- Carries the rubber tyre of a robot vacuum cleaner's driven wheel.
- Datum: the axle's axis and the tyre's middle plane.
- Steel axle: 4.96 mm round with two flats, from 9.8 mm inboard to 4 mm outboard of the datum. The flats are 4.2 mm apart inboard and, like the round, close in by 0.7 degrees a side toward the outer end, which has an M2.5 thread.
- Tyre: 60 mm outside, 18 mm wide, 50.5 mm bore when relaxed. It can be moulded to suit the rim, and must not creep round it.
- Room: a hood 20.6 mm wide inside, centred on the tyre.
- Load: 72 N upward, and 0.3 N m in both directions.
- Household dust and hair; 120,000 a year.

ABS is stiff enough here and cheap to mould. The mould parts at the middle of the rim, so the rim falls by 0.24 mm in radius from there to each edge, which serves as draft.

The rim's mean radius is 25.5 mm, which stretches the tyre by 0.25 mm. Friction alone might let it creep, so six keys, 7 mm wide and 0.5 mm high, drive it.

A 2 mm web joins rim and hub, with six ribs on the inboard side against side loads.

The socket copies the axle's taper, and with the wheel in its drawn place 12.8 mm of the flats bear. Torque then presses on them with about 21 MPa at 0.3 N m. A 1.6 mm wall closes the outer end, with a 2.8 mm hole. The M2.5 screw pulls against this wall to draw the taper tight, so that no play hammers the plastic. The socket's flats are only 0.02 mm closer together than the axle's. If its floor lay right at the axle's end, or the hub's inboard end right at the shoulders where the axle's flats stop and its full round begins, a socket moulded wider by more than 0.02 mm would meet them while still loose. So the floor lies 1 mm beyond the axle's end, 5 mm from the datum, and the hub's inboard end 1 mm short of the shoulders, 8.8 mm from the datum. The taper can then take up another 0.024 mm, and the wheel moves inboard by 1 mm at most, where the hood leaves 1.3 mm. That makes 0.044 mm in all, which the tolerances of socket and axle must share. A screw 6 mm long still has 3.4 mm in the axle's thread.

CAD program (FreeCAD, mm):

```python
"""Wheel. z runs inboard along the axle's axis, and the tyre's middle plane is at z = -15."""

import math
import FreeCAD as App
import Part
from FreeCAD import Vector

WALL, THIN, DRAFT = 2.0, 1.6, 0.7
LEAD_IN = 0.3
PIN_PRESS = 0.02
WHEEL_W = 18
WHEEL_Y = 113
CASE_Y = 98
RIM_R = 25.5
RIM_CROWN = 0.12
TYRE_KEYS = 6
TYRE_KEY = (0.6, 7, 2)
AXLE_D = 4.96
AXLE_FLAT = 2.1
AXLE_AT = (-19, -5.2, 4.15, 11, 16.35, 22)  # end, wheel's two flats, shoulder, gear's flat, shoulder, end
DRAW_UP = 1  # how far the screw can draw the wheel inboard from its drawn place, if the socket is wide
SIDES = (1, -1)  # inboard and outboard
ORIGIN, AXIS_Z = Vector(0, 0, 0), Vector(0, 0, 1)


def lean(height):
    return abs(height) * math.tan(math.radians(DRAFT))


def bore(d, mouth, end, taper=0.0):
    """A round hole with a lead-in at its mouth."""
    way = math.copysign(1, end - mouth)
    lead_in = Part.makeCone(d / 2 + LEAD_IN, d / 2, LEAD_IN, Vector(0, 0, mouth), Vector(0, 0, way))
    hole = Part.makeCone(d / 2, d / 2 - taper, abs(end - mouth) - LEAD_IN,
                         Vector(0, 0, mouth + way * LEAD_IN), Vector(0, 0, way))
    return lead_in.fuse(hole)


def post(d, root, tip):
    """A drafted round boss or core, d across at its tip."""
    return Part.makeCone(d / 2 + lean(tip - root), d / 2, abs(tip - root),
                         Vector(0, 0, root), Vector(0, 0, tip - root))


def block(x0, x1, y0, y1, root, tip):
    """A drafted rib, pad or core, of these sizes at its tip."""
    def outline(z, grow):
        a, b, c, d = x0 - grow, x1 + grow, y0 - grow, y1 + grow
        return Part.makePolygon([Vector(a, c, z), Vector(b, c, z), Vector(b, d, z), Vector(a, d, z), Vector(a, c, z)])
    return Part.makeLoft([outline(root, lean(tip - root)), outline(tip, 0)], True, True)


def axle_flats(tight=0.0):
    """What lies between the two flats, carried on to the socket's floor."""
    floor, seat = AXLE_AT[0] - DRAW_UP, AXLE_AT[1]
    half = AXLE_FLAT - lean(seat - floor) - tight
    return block(-half, half, -4, 4, seat, floor)


WHEEL_MIDDLE = CASE_Y - WHEEL_Y  # z of the tyre's middle plane


def tyre_keys():
    high, wide, thick = TYRE_KEY
    r, y, z = RIM_R + high, wide / 2, WHEEL_MIDDLE - thick / 2
    x0, x1 = RIM_R - 1.4, math.sqrt(r**2 - y**2)
    sides = Part.makePolygon([Vector(x1, y, z), Vector(x0, y, z), Vector(x0, -y, z), Vector(x1, -y, z)])
    top = Part.Arc(Vector(x1, -y, z), Vector(r, 0, z), Vector(x1, y, z)).toShape()
    key = Part.Face(Part.Wire(sides.Edges + [top])).extrude(Vector(0, 0, thick))
    return [key.rotated(ORIGIN, AXIS_Z, 360 * k / TYRE_KEYS) for k in range(TYRE_KEYS)]


z, half, floor, mouth = WHEEL_MIDDLE, WHEEL_W / 2, AXLE_AT[0] - DRAW_UP, AXLE_AT[1] - DRAW_UP  # the socket's floor and mouth clear the axle's end and shoulders
parts = []
for s in SIDES:
    rim = Part.makeCone(RIM_R + RIM_CROWN, RIM_R - RIM_CROWN, half, Vector(0, 0, z), Vector(0, 0, s))
    parts.append(rim.cut(post(2 * (RIM_R - 1.9), z + s * half, z + s * WALL / 2)))
parts += [*tyre_keys(), post(9, z, mouth), post(9, z, floor - THIN)]
parts += [block(4, RIM_R - 1, -0.6, 0.6, z, z + 7).rotated(ORIGIN, AXIS_Z, 30 + 60 * k) for k in range(6)]
wheel = parts[0].multiFuse(parts[1:]).removeSplitter()

socket = bore(AXLE_D + 0.02 - 2 * lean(DRAW_UP), mouth, floor, lean(mouth - floor)).common(axle_flats(PIN_PRESS / 2))  # the screw draws the axle's taper into it
wheel = wheel.cut(socket)
wheel = wheel.cut(Part.makeCylinder(2.8 / 2, THIN, Vector(0, 0, floor - THIN)))

result = wheel.removeSplitter()
Part.show(result)
```
